Between two links of a robot arm runs a 4.4 mm gap that must be closed against dust and splashes while one side turns against the other at up to 30 rpm. The fixed side has a seat of Ø113.2 and the turning side one of Ø113.0; both are 0.8 mm wide and end at Ø116 shoulders, 6 mm apart. A stretched rubber band, 6 mm wide and 1 mm thick, will lie over the part and may stand up to 0.5 mm above the shoulders. The part must go on over the Ø116 body and slide aside when the screws in the gap are serviced. Yearly need: 2,400.

The rubber band would drag if it lay on the turning seat itself, so this ring goes between them. PTFE slides dry at the 0.18 m/s that 30 rpm gives on Ø113, and it stretches enough to be fitted as a closed ring: from Ø113.2 to Ø116 is 2.5%. A split ring would leave a leak.

The bore matches the fixed seat, so the band holds the ring there. The turning seat is 0.2 mm smaller and runs free inside it. A wall of 0.6 mm under the 1 mm band fills the 1.4 mm step and leaves the band 0.2 mm proud.

The ring is 5.8 mm long. It bridges the gap, covers both seats and keeps 0.2 mm of end play between the shoulders. It is simply cut to length from thin tube.

The model, in CadQuery:

```python
"""Large sliding ring."""

import cadquery as cq

BAND_T, SLIDE_T, BAND_SEAT, BAND_PROUD = 1, 0.6, 0.8, 0.2

r, out = 58, 68
keyhole_t, spanner_gap = 4, 4.4

step_r = r + BAND_PROUD - BAND_T - SLIDE_T
keyhole_z = -out + keyhole_t
end = keyhole_z + spanner_gap


def ring(bore, d, z0, z1):
    return cq.Workplane("XY", origin=(0, 0, z0)).circle(d / 2).circle(bore / 2).extrude(z1 - z0)


result = ring(2 * step_r, 2 * (step_r + SLIDE_T), keyhole_z - BAND_SEAT + 0.2, end + BAND_SEAT)
```
